This part carries the pulse circuit of a xenon disinfection robot between two front posts. Datum: midway between the posts, on their centre line; x right, y to the rear, heights from the posts' upper holes.

- Posts: inner faces at x = ±112, each with M6 threads at heights 0 and -26.
- Units stand at height 18: a 2.4 kg coil, two M6 at (-25 ± 28, 73); relay, M4 at (-55 ± 23, -7); resistor, M4 at (±55, -48); circuit board, four standoffs at (66 ± 30, 38 ± 45).
- Four M5 studs for a cover: (±95, -52), (95, 116), (-95, 13).
- A moving cable loop is clipped by an M5 screw to an upright face at y = 138, x = -82, height 48.
- The lift passes at y = 148.
- Sill shocks reach about 8 g.
- 300 a year.

The posts stand near the front, while the coil sits 73 mm behind them, so the shelf is a bracket as much as a tray. I cut it from 2 mm 5052 sheet, which folds without cracking at a 2.5 mm radius.

Both sides fold down 56 mm. These flanges lie against the posts, take two M6 bolts each and stiffen the overhang. At 8 g the coil makes 2.4 × 78 × 0.073 = 14 N m. Two upright flanges have about 2,090 mm³ of section modulus, so they see only some 7 MPa.

The rear edge folds up 46 mm to give the cable clip its upright face, and ends 10 mm short of the lift. It is narrower than the shelf, and the side flanges stop 10 mm before it, so the folds do not meet.

All mounting holes are cut in the flat blank.

The part in CadQuery (millimetres):

```python
"""Shelf. x = 0 is midway between the posts, whose centre line is y = -238; z = 0 is its underside, 16 above their upper holes. The lip at the back anchors the cable loop."""

import cadquery as cq

POST_W = 20
POST_X = 122
POST_Y = (-238, 188)
POST_TAPS = (280, 398, 424, 780)  # heights of the posts' cross holes above the room's floor: the inner two take the shelf
SHEET_T, SHEET_R = 2, 2.5
SHELF_Z, SHELF_Y, SHELF_DROP, SHELF_LIP = 440, (-305, -100), 56, 46
GUARD_PILLARS = [(-95, -290), (95, -290), (95, -122), (-95, -225)]
COIL_AT = (-25, -165)
COIL_BOLTS = 56
RELAY_AT, RELAY_BOLTS, RESISTOR_AT, RESISTOR_BOLTS = (-55, -245), 46, (0, -286), 110
TRIGGER_AT = (66, -200)
TRIGGER_HOLES = (60, 90)
LOOP_X = -98
CLIP_REACH = 16
CLEAR = {3: 3.4, 4: 4.5, 5: 5.5, 6: 6.6, 8: 9}
CLINCH = {3: (4.2, 6.3, 1.5), 4: (5.4, 7.9, 2), 5: (6.4, 8.7, 2), 6: (8.7, 11, 4)}  # shank, body, height
STANDOFF_D = 4.2
SIDES = (-1, 1)


def grid(size, centre=(0, 0)):
    """The corners of a rectangle; two points if one side is 0."""
    return sorted({(centre[0] + i * size[0] / 2, centre[1] + j * size[1] / 2) for i in SIDES for j in SIDES})


def discs(d, points):
    return cq.Workplane("XY").pushPoints(points).circle(d / 2).extrude(SHEET_T)


CLIP_X = LOOP_X + CLIP_REACH
CLIP_Z = SHELF_Z + SHELF_LIP - 14

half = POST_X - POST_W / 2
bend_y = SHELF_Y[1] - 10
length = bend_y - SHELF_Y[0]
FROM_CORNER = (True, False, False)

# top and side flanges
channel = (
    cq.Workplane("XY", origin=(0, SHELF_Y[0], -SHELF_DROP))
    .box(2 * half, length, SHELF_DROP + SHEET_T, centered=FROM_CORNER)
    .edges("|Y and >Z")
    .fillet(SHEET_R + SHEET_T)
)
channel_inside = (
    cq.Workplane("XY", origin=(0, SHELF_Y[0], -SHELF_DROP))
    .box(2 * (half - SHEET_T), length, SHELF_DROP, centered=FROM_CORNER)
    .edges("|Y and >Z")
    .fillet(SHEET_R)
)

# lip at the back
lip = (
    cq.Workplane("XY", origin=(0, bend_y, 0))
    .box(2 * (half - 6), SHELF_Y[1] - bend_y, SHELF_LIP, centered=FROM_CORNER)
    .edges("|X and <Z and >Y")
    .fillet(SHEET_R + SHEET_T)
)
lip_inside = (
    cq.Workplane("XY", origin=(0, bend_y, SHEET_T))
    .box(2 * (half - 6), SHELF_Y[1] - bend_y - SHEET_T, SHELF_LIP - SHEET_T, centered=FROM_CORNER)
    .edges("|X and <Z and >Y")
    .fillet(SHEET_R)
)

shelf = channel.cut(channel_inside).union(lip.cut(lip_inside))

# holes to the posts, and for the clip's clinch nut
post_holes = (
    cq.Workplane("YZ")
    .pushPoints([(POST_Y[0], z - SHELF_Z) for z in POST_TAPS[1:3]])
    .circle(CLEAR[6] / 2)
    .extrude(half, both=True)
)
clip_hole = (
    cq.Workplane("XZ", origin=(0, SHELF_Y[1], 0))
    .center(CLIP_X, CLIP_Z - SHELF_Z)
    .circle(CLINCH[5][0] / 2)
    .extrude(SHEET_T)
)
shelf = shelf.cut(post_holes).cut(clip_hole)

# holes in the top
shelf = (
    shelf.cut(discs(5, GUARD_PILLARS))
    .cut(discs(CLEAR[6], grid((COIL_BOLTS, 0), COIL_AT)))
    .cut(discs(CLEAR[4], grid((RELAY_BOLTS, 0), RELAY_AT) + grid((RESISTOR_BOLTS, 0), RESISTOR_AT)))
    .cut(discs(STANDOFF_D, grid(TRIGGER_HOLES, TRIGGER_AT)))
)

result = shelf
```
